- Keeps a pair of swinging arms central on their shared hinge pin in a rover's side frame.
- Datum: the frame plate's inner face, painted steel.
- The arm's bush ends in a plastic flange 30 mm across, 6.5 from the datum. The arms need 0.5 mm of play here.
- The pin is 19.95 mm in diameter and fixed.
- The arm rocks by up to 17° one way and 8.5° the other.
- Load: up to 750 N sideways when the rover turns on the spot, taken as the whole loaded weight of one side.
- Mud gets in, and nobody will grease it.
- Two at each of two hinges: 80 a year.

With 0.5 mm of play the ring is 6 mm thick. It rubs on the bush's flange with no grease, so I choose acetal, which slides dry and takes up almost no water. A steel ring would rust and scrape the paint.

The outside is 38 mm, so the ring covers the 30 mm flange with 4 mm to spare all round. Inside the chamfered bore the shared face is about 354 mm², and 750 N on it makes 2.1 MPa, a light load for acetal. The bore is 20.2 mm, 0.25 mm over the pin, so the ring slips on by hand and can turn if grit catches it.

It is turned from rod and parted off, with 0.5 mm chamfers on all edges.

CAD program (CadQuery, mm):

```python
"""Hinge spacer, drawn about its middle with z along the pin. Both ends are alike; the one at z = 3 lies on the frame plate's inner face."""

import cadquery as cq

PLATE = 4
LEAD_IN = 0.5
FRAME_HALF = 60
CRANK_HALF = 48
PIN_D = 20
BUSH_FLANGE = 1.5
END_PLAY = 0.5
HINGE_SPACER = FRAME_HALF - CRANK_HALF - PLATE - BUSH_FLANGE - END_PLAY

outside = 38
bore = PIN_D + 0.2
length = HINGE_SPACER
lead = LEAD_IN

result = (
    cq.Workplane("XY", origin=(0, 0, -length / 2))
    .circle(outside / 2)
    .circle(bore / 2)
    .extrude(length)
    .edges("%CIRCLE")
    .chamfer(lead)
)
```
